This cross-wall parts the drive compartment of a driverless stacker from its battery bay; it stands on the legs, 78 mm above the floor, between side walls 784 mm apart and 833 mm high. Measured left from the centre line and up from the floor, it holds four battery rollers by M8 screws at ±95 and ±285, 158; a controller panel by M6 at −175 and 135, 390 and 783; a pump plate by M6 at −345, 556 and 605, and −200, 556; and a plug by M6 at −20, 738 and 806. Hoses with 25.4 mm ends pass at −360 and −110, 125, and five cables between 215 and 252, 744 to 782. The wheel deck, welded on at 322 to 347 mm, brings about 10 kN upward, and the battery 1.4 kN down; 200 a year.

One flat plate can be wall, frame and mounting panel at once. I choose 10 mm S355, laser-cut to 784 × 747 mm, so it reaches both side walls for welding and ends 8 mm below their top. The thickness suits the threads: nine M6 holes are tapped straight into it with 10 mm of thread, and no nuts are needed in the battery bay. The roller screws pass through 9 mm holes. With the battery in place, each of them carries about 1.4 kN / 4 = 350 N; while it rolls out, one may briefly carry the whole 1.4 kN.

The hose holes are 36 mm, so a made-up hose end passes with a grommet round it. All five cables share one window of 110 × 63 mm with 15 mm corners, which takes an edge strip. The screw holes are drilled after cutting.

The model, in build123d:

```python
"""Front bulkhead."""

from build123d import *

SIDES = (-1, 1)
CLEAR = {3: 3.4, 4: 4.5, 6: 6.6, 8: 9, 10: 11, 12: 13.5}  # ISO 273 medium
HALF, WALL = 400, 8
INSIDE = HALF - WALL
BULKHEAD_T = 10
FRONT_TOP = 825
HOSE_Y = 360
CROSS_HOSE_Y = -110
HOSE_Z = 125
LEAD_WINDOW = ((165, 275), (732, 795))
HOSE_HOLE = 36
BAY_FLOOR = 178
BED_D = 40
BED_YS = (-285, -95, 95, 285)
BED_Z = BAY_FLOOR - BED_D / 2
LEG_H = 60
LEG_LOW = 18
LEG_TOP = LEG_LOW + LEG_H
PACK_PLATE_SCREWS = [(-345, 556), (-345, 605), (-200, 556)]
HEAT_PLATE_SCREWS = [(y, z) for y in (-175, 135) for z in (390, 783)]
PLUG_UNIT = (-20, 772, 110, 84, 36)


def grid_of(dx, dy, about=(0, 0)):
    """Two or four places, dx and dy apart."""
    return sorted({(about[0] + i * dx / 2, about[1] + j * dy / 2) for i in SIDES for j in SIDES})


def holes(places, d):
    """Takes round holes out of the open sketch."""
    with Locations(*places):
        Circle(d / 2, mode=Mode.SUBTRACT)


def panel(xs, ys, r=0, mode=Mode.ADD):
    """Adds a rectangle between two x and two y to the open sketch."""
    with Locations((sum(xs) / 2, sum(ys) / 2)):
        w, h = abs(xs[1] - xs[0]), abs(ys[1] - ys[0])
        RectangleRounded(w, h, r, mode=mode) if r else Rectangle(w, h, mode=mode)


def unit_screws(y, z, w, h, depth):
    return grid_of(w - 20 if w > 140 else 0, h - 16, (y, z))


BED_SCREWS = [(y, BED_Z) for y in BED_YS]

with BuildPart() as bulkhead:
    with BuildSketch(Plane.YZ):
        panel((-INSIDE, INSIDE), (LEG_TOP, FRONT_TOP))
        panel(*LEAD_WINDOW, 15, Mode.SUBTRACT)
        holes([(-HOSE_Y, HOSE_Z), (CROSS_HOSE_Y, HOSE_Z)], HOSE_HOLE)
        holes(BED_SCREWS, CLEAR[8])
        holes(HEAT_PLATE_SCREWS + PACK_PLATE_SCREWS + unit_screws(*PLUG_UNIT), 6)
    extrude(amount=BULKHEAD_T)

result = bulkhead.part
```
